Fuses and terminals of a 44 V rover sit in a nylon box, and a mechanic reaches them through this cover.
- Box rim: 250 x 124 mm, corners rounded to 4 mm, walls 3 mm
- A foam gasket, 3 mm thick, lies on the rim and is squeezed to 2 mm; stops at the screws set this
- Six 3.5 mm screws with sealing washers, 9 mm across, at x = 0 and ±117.5, y = ±54.5 from the centre
- The tallest unit inside ends 10 mm below the cover
- No leads are fixed to it
- Must stay flat between screws, or rain gets in
- Ten a year

The gasket pushes back along the whole rim, but the screws are up to 117.5 mm apart. A cover that bows there leaks. Aluminium is some forty times stiffer than the box's nylon, so a flat sheet of 2 mm does the job without ribs. With 10 mm of air above the units inside, a metal cover is acceptable.

I use 5052-H32, which stands weather without paint. The outline follows the rim, 250 x 124 mm with 4 mm corners, so no edge sticks out to catch a sleeve. Six holes of 3.8 mm leave the screws a little play, and the sealing washers cover them.

Laser cutting makes outline and holes in one go. Tumbling then takes off the burrs, which would otherwise cut the foam.

The model, in CadQuery:

```python
"""Junction lid."""

import cadquery as cq

BOX_R = 4
BOX_INSET = 7.5
JUNCTION = (250, 124, 60)
LID_T = 2
BOTH = (-1, 1)
JUNCTION_SCREWS = [(k * (JUNCTION[0] / 2 - BOX_INSET), end * (JUNCTION[1] / 2 - BOX_INSET)) for k in (-1, 0, 1) for end in BOTH]
size = JUNCTION
screws = JUNCTION_SCREWS

lid = (
    cq.Workplane("XY")
    .rect(*size[:2])
    .extrude(LID_T)
    .edges("|Z")
    .fillet(BOX_R)
)
holes = cq.Workplane("XY").pushPoints(screws).circle(1.9).extrude(LID_T)

result = lid.cut(holes)
```
